Please draw the widest crosswise rib in the back of a wooden mammoth. It shapes the back, ties its lengthwise plates together and locks the belly. 20,000 a year.

Measure x from the middle and z from the ground. All crossing plates are 3 mm thick and have slots open upward, which this rib meets from above:

- spine at x = 0, meeting at z = 128
- stringers at x = ±19, meeting at z = 117, undersides at 106
- flank shields at x = ±33.5, meeting at z = 94

Electrical plugs lie under the middle, up to z = 103. Two arms of the hip deck also pass under the rib, at x = 20.7 to 26 on each side, up to z = 89.5. On each side a belly rib stands in the same plane, with its top at 79.5 inside the shield and 77 outside. It has a notch from x = 35.3 to 40.5, down to 73.3; fill it, so that the belly rib can't move outward. A child may lean on the top with 30 N. No glue.

Everything meets this rib from below, so it is one arch of 3 mm plywood with five slots that open downward. They are 2.9 mm wide and grip by squeeze. Routing gives clean edges, and the slots' square ends are relieved so that the plates seat.

The crown is at z = 140, 12 mm above the spine's slot. With 30 N in the middle and the stringers as supports, that section sees 15 × 19 / 72 = 4 MPa, which plywood carries easily. The middle's underside is at 106, clear of the plugs.

Outside the shields the rib runs down to 79.3 and is 47.7 mm from the middle at its widest. From there a finger 4.6 mm wide goes on to 73.7 on each side. It stands in the belly rib's notch with 0.3 mm at each side, and so locks it when the back is pressed on.

The part in CadQuery (millimetres):

```python
"""Flank rib, drawn lying flat: y is the height above the ground, and z = 0 is the middle of the plate's thickness."""

import math

import cadquery as cq

PLY = 3
TIGHT = 0.1  # slots and mortises are this much under the thickness that the sheet is sanded to
SLOT = PLY - TIGHT
RELIEF_R = 0.8  # a 1.5 cutter clears each square inside corner
SIDES = (1, -1)  # left, right
WALL_X = 19
FLANK_X = 33.5
SHOULDER_DECK_Z = 104.5
FLANK_IN, FLANK_OUT = FLANK_X - PLY / 2, FLANK_X + PLY / 2
SHOULDER_TOP = SHOULDER_DECK_Z + PLY / 2
BELLY_STEP_X = 40.5
BELLY_STEP_Z = 73.3
STRINGER_SEAT_Z = (124, 117, 106, 98)
SPINE_SEAT_Z = (137, 128)
FLANK_SEAT_Z = (94, 101)
SLOT_LENGTH = 60


def mirrored(x, y):
    return [(side * x, y) for side in SIDES]


def other_side(points):
    """The same run of points on the other side, in reverse order."""
    return [(-x, y) for x, y in reversed(points)]


crown = [(0, 140), (6, 138.8), (12, 135.2), (20, 131.5), (30, 125), (38, 116.5), (44, 104), (47, 91), (47.7, 79.3)]
foot = [
    (BELLY_STEP_X - 0.3, 79.3),
    (BELLY_STEP_X - 0.3, BELLY_STEP_Z + 0.4),
    (FLANK_OUT + 0.6, BELLY_STEP_Z + 0.4),
    (FLANK_OUT + 0.6, 78),
    (FLANK_OUT - 1, 80),
    (FLANK_IN, 85),
    (28, 85),
]

plate = (
    cq.Workplane("XY")
    .spline(other_side(crown[1:]) + crown)
    .polyline(foot, includeCurrent=True)
    .spline([(25.5, 96), (23.5, SHOULDER_TOP)], includeCurrent=True)
    .lineTo(-23.5, SHOULDER_TOP)
    .spline([(-25.5, 96), (-28, 85)], includeCurrent=True)
    .polyline(other_side(foot[:-1]), includeCurrent=True)
    .close()
    .extrude(PLY / 2, both=True)
)

# A slot for each crossing plate, from its seat out through the lower edge
seats = [(0, SPINE_SEAT_Z[1])] + mirrored(WALL_X, STRINGER_SEAT_Z[1]) + mirrored(FLANK_X, FLANK_SEAT_Z[0])
slots = (
    cq.Workplane("XY")
    .pushPoints([(x, y - SLOT_LENGTH / 2) for x, y in seats])
    .rect(SLOT, SLOT_LENGTH)
    .extrude(PLY, both=True)
)

# Clears out each square inside corner, so that the piece that meets it can seat
inset = (RELIEF_R - 0.03) / math.sqrt(2)
centres = [(x + side * (SLOT / 2 - inset), y - inset) for x, y in seats for side in SIDES]
centres += mirrored(BELLY_STEP_X - 0.3 + inset, 79.3 - inset)
reliefs = cq.Workplane("XY").pushPoints(centres).circle(RELIEF_R).extrude(PLY, both=True)

result = plate.cut(slots).cut(reliefs)
```
